Three of these are wanted a year, for the neck of a small robot. The disc sits loose between a motor's driver and a hollow hub, and passes torque while the two axes are slightly out of line. Heights are from the motor's horn.

- Below: an aluminium tongue 3.97 mm wide and 20 long, top at 8.5. Screw heads beside it reach 4.65.
- Above: the hub's bore is 21.5 mm across with a flat floor at 11.6. In that floor is a slot 4 mm wide, 18.6 long with round ends, and 4.5 deep, square to the tongue.
- Offset: up to 0.7 mm sideways; the hub may also sit 0.5 mm low.
- Torque: 1.9 N m at stall, reversing often. Backlash below one degree.
- No lubrication, and nobody can reach it in use.

Offset in two directions needs two slides at right angles: a slot below and a tongue above. Acetal slides dry on aluminium, so the disc is milled from it. Once the tongue is cut, the vise holds it while the slot is milled, which keeps the two square.

The disc is 19.5 mm across, 1 mm clear of the bore all round. The slot, 4 wide and 3 deep, rests on the driver's tongue, so the underside stands at 5.5, above the screw heads. The body is 5.5 thick and ends 0.6 below the hub's floor; that gap takes the height error.

The upper tongue is 17 long in a slot of 18.6, which gives 0.8 mm of travel each way. It is 3.97 wide and 4.5 high. Its 13 mm of straight flank, bearing over 3.4 mm of height, sees 6 × 1,900 / (3.4 × 13²) = 20 MPa at stall, which acetal can take. Chamfers of 0.5 mm lead it into the hub.

The model, in CadQuery:

```python
"""Coupling disc. It slides along the driver's tongue, and square to that in the hub's slot. z = 0 is its underside, 5.5 above the motor's horn."""

import cadquery as cq

SLOT_W = 4
TONGUE_PLAY = 0.03
TONGUE_LEAD = 0.5
DISC_D, DISC_T, DISC_SLOT, DISC_TONGUE_L, DISC_TONGUE_H = 19.5, 5.5, 3, 17, 4.5
TONGUE_W = SLOT_W - TONGUE_PLAY
ON_FLOOR = (True, True, False)

slot = cq.Workplane("XY").box(2 * DISC_D, SLOT_W, DISC_SLOT, centered=ON_FLOOR)

result = (
    cq.Workplane("XY")
    .circle(DISC_D / 2)
    .extrude(DISC_T)
    .faces(">Z")
    .workplane()
    .slot2D(DISC_TONGUE_L, TONGUE_W, 90)
    .extrude(DISC_TONGUE_H)
    .faces(">Z")
    .edges()
    .chamfer(TONGUE_LEAD)
    .cut(slot)
)
```
